In a robot's elbow the wave generator of a strain wave reducer slides onto a 19 mm motor shaft and must be held there from the shaft's end. Take the generator's seat face as datum: it surrounds the 19 mm bore at the bottom of a recess 30 mm across and 23 mm deep. The shaft ends 1 mm behind that face and has an M6 thread in its centre. The part must press the generator home with 5 kN while everything spins at up to 4,900 rpm in grease. One goes into each robot, so 2,000 a year.

The shaft stops short of the seat, so a plain disc under an M6 screw pulls on the generator and never bottoms on the shaft. I turn it from free-cutting steel bar.

At 28 mm across it has 1 mm of room all round in the recess and bears on a ring 4.5 mm wide. The hole is 6.6 mm. Thickness follows from bending between the screw head and that ring. At 4 mm, a cut across the diameter has (28 − 6.6) × 4² / 6 = 57 mm³. With 5 kN the stress is 5,000 / π × (11.75 − 4.15) / 57, about 210 MPa, which cold-drawn bar carries.

Plate and screw head together take 10 mm of the recess. Being round, the disc stays balanced. Its outer edge is chamfered 0.5 mm on the side away from the seat.

The model, in CadQuery:

```python
"""Generator end plate."""

import cadquery as cq

CLEAR = {3: 3.4, 4: 4.5, 5: 5.5, 6: 6.6, 8: 9, 10: 11}
LEAD_IN = 0.5  # chamfer of the outer edge, away from the seat
END_PLATE_D, END_PLATE_T = 28, 4

result = (
    cq.Workplane("XY")
    .circle(END_PLATE_D / 2)
    .circle(CLEAR[6] / 2)
    .extrude(END_PLATE_T)
    .faces(">Z")
    .edges(cq.selectors.RadiusNthSelector(-1))
    .chamfer(LEAD_IN)
)
```
